Ten wheels on each robot overhang from a thin aluminium side wall, every one on an M4 screw. This piece holds the wheel off the wall.

From the wall's outer face, the wheel's bearing begins at 15.75 mm. Its inner ring has a 4 mm bore and is 5.4 mm across. The shield around the ring is set back only 0.25 mm, out to 7.3 mm diameter, and nothing may press on the shield or the outer ring. Screw heads turning with the wheel come within 5.25 mm of the axis, from 13.5 mm outward.

The wall has a 4.2 mm hole at most wheels, but at two of them a slot 4.2 x 10.2 mm. The screw clamps with up to 1,250 N. The wheel's load is at worst 32 N, 27 mm from the wall. Conditions are dry. Yearly need: 10,000.

The two ends have opposite jobs: a broad seat on the wall and a narrow one on the bearing. I turn the piece from 12 mm 6061-T6 bar, with a 4.2 mm bore.

The foot is 12 mm across and 3 mm thick, so it bridges the slot with metal on both sides. There it presses the wall with about 20 MPa. With the full clamp force it stays seated up to about 1.9 N m in mid-slot and 0.94 N m at a slot end, against 0.86 N m from the wheel, so there is no real margin at that end.

The body is 8 mm across, which clears the turning screw heads by 1.25 mm. Its last millimetre tapers to 6 mm, so only the inner ring is touched while the shield stays 0.25 mm away. That contact is 9 mm², or 138 MPa under full clamp plus 37 MPa from the wheel's load, under the alloy's yield. The parted end is faced because it is the seat on the wall.

The model, in build123d:

```python
"""Axle spacer. Its wide foot stands on the wall, across the slot where there is one; its nose bears on the bearing's inner ring only."""

from build123d import *

SHEET = 2.5
FRAME_HALF = 49
TRACK_X = 76
TOOTH_ROWS = 18.5
DISC_GAP = TOOTH_ROWS - SHEET  # between a wheel's two discs
FLANGE_T = 0.6
END_FLOAT = 0.3  # side play of a wheel between its two bearings' flanges, so that the screw's clamp force never reaches the balls
BEARING_FACE = (DISC_GAP + END_FLOAT) / 2 + SHEET + FLANGE_T
SLEEVE_D, SLEEVE_BORE = 6, 4.2
SPACER_D, SPACER_NOSE, SPACER_FOOT_D, SPACER_FOOT_L = 8, 1, 12, 3
SPACER_L = TRACK_X - BEARING_FACE - FRAME_HALF
EDGE = 0.3

with BuildPart() as spacer:
    with BuildSketch(Plane.XZ) as section:
        foot = [(SLEEVE_BORE / 2, 0), (SPACER_FOOT_D / 2, 0), (SPACER_FOOT_D / 2, SPACER_FOOT_L), (SPACER_D / 2, SPACER_FOOT_L)]
        Polygon(*foot, (SPACER_D / 2, SPACER_L - SPACER_NOSE), (SLEEVE_D / 2, SPACER_L), (SLEEVE_BORE / 2, SPACER_L), align=None)
        chamfer([v for v in section.vertices() if v.Y < 0.1 or v.X > SPACER_FOOT_D / 2 - 0.1], EDGE)
    revolve(axis=Axis.Z)

result = spacer.part
```
